People all round a robot must see its state from a glowing band under its round roof plate, so a diffuser is needed that hides the LEDs and keeps mop water off them; 200 a year. Take the roof's underside as zero and its axis as centre: the roof's radius is 254.5 mm, a strip of LEDs hangs at radius 236 to 242 and 14 mm deep, and a foam seal 6 mm thick lies at radius 246 to 254. Six M4 spacers, 25 mm long, hang at radius 225, every 60°, and a flat disc of radius 244 closes the space from below, its top 27.8 mm under the roof. Posts and cables pass within radius 150, and the only load is a knock in passing.

A band this wide with a closed outer wall is a shallow dish, so I form it from opal acrylic into a hollow tool and rout out the middle. A mould would cost far more than 200 pieces a year can bear.

The wall leans 4° so that the dish leaves the tool. It reaches radius 254 at the rim, 0.5 mm inside the roof's edge. That is less than a drop, so water from the roof runs on down the wall, and it is the foam that keeps it from the LEDs. The rim stops 4 mm below the roof and presses the foam from 6 to 4 mm.

About 9 mm lies between LEDs and wall, which spreads the light. The wall is 2.4 mm thick and the floor 2.8 mm, with a 9 mm radius between them on the outside, since sheet thins at a tight corner.

The floor rests between spacers and disc, and M4 screws pass it in six 4.5 mm holes. The mouth, of radius 214, leaves nearly 9 mm of land inside them.

The part in build123d (millimetres):

```python
"""Light ring. z = 0 is its underside, which lies on the disc 27.8 mm under the roof; CEILING_Z and RING_TOP are heights over the ground."""

import math
from functools import cache
from build123d import *

def sin(degrees): return math.sin(math.radians(degrees))


def cos(degrees): return math.cos(math.radians(degrees))


def tan(degrees): return math.tan(math.radians(degrees))


def around(r, azimuths): return [(r * sin(a), -r * cos(a)) for a in azimuths]


CLEAR = {3: 3.4, 4: 4.5, 5: 5.5, 6: 6.6, 8: 9.0}
CEILING_Z = 286.2
CEILING_T = 2
RING_R, RING_TOP, RING_T, RING_WALL, RING_EDGE, RING_DRAFT, RING_MOUTH_R = 254, 312, 2.8, 2.4, 9, 4, 214
RING_Z = CEILING_Z + CEILING_T
RING_SCREWS = around(225, range(30, 360, 60))
SUB = Mode.SUBTRACT


def path(points, radii):
    """Lines through the points, with each inner corner rounded by its radius."""
    points, edges = [Vector(*p) for p in points], []
    last = points[0]
    for before, corner, after, r in zip(points, points[1:], points[2:], radii):
        a, b = (before - corner).normalized(), (after - corner).normalized()
        half = a.get_angle(b) / 2
        start, end = corner + a * (r / tan(half)), corner + b * (r / tan(half))
        edges.append(Edge.make_line(last, start))
        if r:
            edges.append(Edge.make_three_point_arc(start, corner + (a + b).normalized() * (r / sin(half) - r), end))
        last = end
    return edges + [Edge.make_line(last, points[-1])]


def outline(points, radii=None):
    """A closed outline whose first corner is sharp."""
    return Face(Wire(path([*points, points[0]], radii or [0] * len(points))))


def rods(points, d, start, end, plane=Plane.XY, mode=Mode.ADD):
    with BuildSketch(plane.offset(start)) as sketch:
        with Locations(*points):
            Circle(d / 2)
    extrude(sketch.sketch, end - start, mode=mode)


def holes(points, d, start, end, plane=Plane.XY):
    rods(points, d, start, end, plane, SUB)


def turned(face, mode=Mode.ADD):
    """Revolves a section drawn as (radius, z) about Z."""
    with BuildSketch(Plane.XZ) as sketch:
        add(face)
    revolve(sketch.sketch, Axis.Z, mode=mode)


O = [(0, 0)]
RING_H = RING_TOP - RING_Z


def ring_section(floor=0, wall=0, height=RING_H):
    r = lambda z: RING_R - wall - (RING_H - z) * tan(RING_DRAFT)
    return outline([(0, floor), (r(floor), floor), (r(height), height), (0, height)], [RING_EDGE - floor, 0, 0])


@cache
def make_light_ring():
    with BuildPart() as ring:
        turned(ring_section())
        turned(ring_section(RING_T, RING_WALL), SUB)
        holes(O, 2 * RING_MOUTH_R, 0, RING_T)
        holes(RING_SCREWS, CLEAR[4], 0, RING_T)
    return ring.part


result = make_light_ring()
```
